We need the piece that a suction pool cleaner rests on. It lies on the pool floor, gives the cleaner its grip, and lets the head above turn endlessly and slowly in its centre.

Heights are from the floor, and everything is round one vertical axis. The head's foot has a groove with a core of 96 mm diameter, from 5 to 12 mm high. Below the groove a sole reaches 112 mm diameter. Above it a ring reaches 110 mm, and keepers on two sides reach 122 mm.

The owner fits and removes this piece by hand over the sole. It must ride over ledges 15 mm high and follow curved floors. Suction under its middle can reach 0.8 bar, and it must not seal itself to the floor. Keep it within 480 mm across. Our largest press closes with 400 t. It lives in chlorinated or salt water and sun. We make 30,000 a year.

Fitting by hand over a 112 mm sole calls for a material that stretches. I use TPU of 80 Shore A, injection moulded in one piece. It must be a polyether grade with UV stabiliser, as polyester grades break down in water. The 97 mm bore stretches 15% on its way over the sole, then runs with 0.5 mm of play round the core. The hub is 6.2 mm thick in the 7 mm groove, and reaches 116 mm diameter, so sole and keepers both overlap it.

From the hub a 3 mm sheet slopes down to the floor and lies flat from about 122 mm radius. Beyond about 183 mm radius its 33 separate fingers turn up. Their tips clear the floor by 18 mm, so a 15 mm ledge meets a slope, and each finger bends alone.

Fifty-five holes of 5 and 6 mm, about 1,200 mm² in all, keep the sheet from sealing down. On a flat floor the eleven 6 mm holes, about 310 mm², stand 5 mm above it and let water through freely. The other 44 lie on the floor or within 1 mm of it, and vent the sheet there. At 430 mm across it covers about 0.094 m², which leaves 42 MPa of filling pressure on a 400 t press.

CAD program (build123d, mm):

```python
"""Disc."""

from math import cos, radians, sin, tan
from build123d import *

DRAFT = 1
GROOVE_R = 48
GROOVE_Z = (5, 12)
SHEET, FINGERS, SECTORS = 3, 33, 11
DISC_HUB_R, CONE_TOP, CONE_R = 58, 10, 112
ROOT_R, KNEE_R, TIP_R, TIP_Z = 164, 186, 215, 20.5
HOLE_RINGS = [(75, 0, 6), (110, 0, 5), (119, 1.5, 5), (140, 0.5, 5), (140, -0.5, 5)]    # radius, fingers round, diameter


def slope(angle):
    return tan(radians(angle))


def polar(r, angle):
    return r * cos(radians(angle)), r * sin(radians(angle))


def path(corners, closed=True):
    """Lines through the corners and arcs that round them; a radius that doesn't fit shrinks."""
    points, count = [Vector(c[0], c[1]) for c in corners], len(corners)
    sides = [points[(k + 1) % count] - points[k] for k in range(count)]
    turns = [radians(sides[k - 1].get_angle(sides[k])) for k in range(count)]
    wanted = [c[2] * tan(turn / 2) if len(c) > 2 else 0 for c, turn in zip(corners, turns)]
    fits = [min(1, 0.98 * sides[k].length / (wanted[k] + wanted[(k + 1) % count] + 1e-9)) for k in range(count)]
    edges, ends = [], []
    for k, point in enumerate(points):
        back, before, after = wanted[k] * min(fits[k - 1], fits[k]), sides[k - 1].normalized(), sides[k].normalized()
        ends.append((point - before * back, point + after * back))
        if k:
            edges.append(Edge.make_line(ends[k - 1][1], ends[k][0]))
        if back:
            edges.append(Edge.make_tangent_arc(ends[k][0], before, ends[k][1]))
    return edges + [Edge.make_line(ends[-1][1], ends[0][0])] * closed


def outline(corners, plane=Plane.XY):
    """A sketch through the corners, rounded where they have a radius."""
    with BuildSketch(plane) as shape:
        make_face(path(corners))
    return shape.sketch


def turned(corners):
    """A solid of revolution about z through corners (r, z)."""
    with BuildPart() as solid:
        revolve(outline(corners, Plane.XZ), Axis.Z)
    return solid.part


def post(plane, at, diameter, start, end, draft=DRAFT):
    """A round pin or boss from start to end along the plane's normal, narrowing by the draft."""
    with BuildPart() as solid:
        for height, d in ((start, diameter), (end, diameter - 2 * abs(end - start) * slope(draft))):
            with BuildSketch(plane.offset(height)):
                with Locations(at):
                    Circle(d / 2)
        loft(ruled=True)
    return solid.part


def disc_underside():
    """From the hub's edge out to the fingers' tips."""
    return [(DISC_HUB_R - 1.5, GROOVE_Z[0] + 0.4), (DISC_HUB_R + 1, CONE_TOP - SHEET), (CONE_R, 0, 150), (KNEE_R + 0.4, 0, 12), (TIP_R + 2, TIP_Z - 1.5)]


low, high = GROOVE_Z[0] + 0.4, GROOVE_Z[1] - 0.4
bore, pitch = GROOVE_R + 0.5, 360 / FINGERS
finger = [(*polar(ROOT_R - 3, -pitch / 2), 4.5), (KNEE_R - 5, -4.2, 40), (TIP_R + 0.2, -2.5, 2.4), (TIP_R + 0.2, 2.5, 2.4), (KNEE_R - 5, 4.2, 40)]
star = [(*tuple(Vector(u, v).rotate(Axis.Z, k * pitch))[:2], r) for k in range(FINGERS) for u, v, r in finger]
with BuildPart() as disc:
    add(turned(disc_underside() + [(TIP_R + 2, TIP_Z + 1.2), (KNEE_R, SHEET, 9), (CONE_R, SHEET, 150), (DISC_HUB_R + 0.5, CONE_TOP), (DISC_HUB_R - 0.5, high, 1),
                                   (bore + 0.6, high), (bore, low + 0.6), (bore + 0.6, low)]))
    extrude(outline(star), amount=TIP_Z + 2, mode=Mode.INTERSECT)
    with BuildSketch(Plane.XY.offset(-1)):
        for radius, turn, diameter in HOLE_RINGS:
            with PolarLocations(radius, SECTORS, turn * pitch):
                Circle(diameter / 2)
    extrude(amount=high, taper=-DRAFT, mode=Mode.SUBTRACT)
    # A shallow ring round each inner hole
    radius, _, diameter = HOLE_RINGS[0]
    fall = (CONE_TOP - SHEET) / (CONE_R - DISC_HUB_R)
    with PolarLocations(0, SECTORS):
        add(post(Plane((radius, 0, SHEET + (CONE_R - radius) * fall), z_dir=(fall, 0, 1)), (0, 0), diameter + 5, 0.5, -0.4, 30), mode=Mode.SUBTRACT)

result = disc.part
```
